Each tower of our printer stands on a small level plate between two upright ones. Please design that plate.

Datum: midway between the uprights, y outward, x across. The uprights' inner faces are at y = −26.5 and +26.5. Both are 8 thick and have a slot at x = 0, 12.2 wide and 8.2 high, whose lower edge is 3.4 above the table. Through the outer upright, M3 x 16 screws come in at x = ±12, level with the slot's middle, and must find a thread in your plate.

The tower is 20 x 20 with its centre at y = 10.5. Belt tension presses it down with up to 60 N. The plate also keeps the uprights parallel to each other. Dry indoor use. Three per machine makes 4,500 a year.

Two 8.2 mm high slots call for an 8 mm plate, and its outline is flat, so it is laser-cut acrylic. Sheet sold as 8 mm can be 8.4 mm thick or more, and its tabs would not enter the slots, so the sheets are measured and only those of 7.7 to 8.1 mm are cut.

The body is 53 mm long and fills the space between the uprights; its shoulders keep them parallel. A 12 mm tab at each end runs 8 mm further, flush with the uprights' outer faces.

The screws find M3 nuts trapped 4 mm in from the outer edge, in slots 10.5 mm deep, because a thread in the edge of acrylic would crack it. The body is 37 mm wide, which leaves 3.6 mm outside each nut pocket and 3.1 mm between the pocket and the tab's line.

Under the tower the bending moment is 60 × 37 × 16 / 53 = 670 N mm. The nut slots end short of that section, so it is a full 37 mm wide, and in the thinnest sheet, 7.7 mm, the stress is 1.8 MPa.

The part in build123d (millimetres):

```python
"""Foot plate."""

from build123d import *

PLATE = 8
NUT_SLOT_W, NUT_POCKET = 3.2, (5.7, 2.6)
NUT_SEAT, NUT_SLOT_DEPTH = 4, 10.5  # from the plate's edge
TAB = 12
MOTOR_FACE = 110
END_FACE = 179
FOOT_W = 37
FOOT_SCREW = 12
FOOT_LENGTH = END_FACE - MOTOR_FACE - 2 * PLATE


def nut_slot(seat=NUT_SEAT, depth=NUT_SLOT_DEPTH):
    """Slot for an M3 screw and its trapped nut, running down from a plate's edge."""
    with BuildSketch() as slot:
        Rectangle(NUT_SLOT_W, 2 * depth)
        Rectangle(2 * NUT_SLOT_W, 2 * depth, align=(Align.CENTER, Align.MIN), mode=Mode.SUBTRACT)
        with Locations((0, -seat)):
            Rectangle(*NUT_POCKET, align=(Align.CENTER, Align.MAX))
    return slot.sketch


def both(x, y):
    return [(-x, y), (x, y)]


with BuildPart() as plate:
    with BuildSketch():
        Rectangle(FOOT_W, FOOT_LENGTH)
        Rectangle(TAB, FOOT_LENGTH + 2 * PLATE)
        with Locations(*both(FOOT_SCREW, FOOT_LENGTH / 2)):
            add(nut_slot(), mode=Mode.SUBTRACT)
    extrude(amount=PLATE)

result = plate.part
```
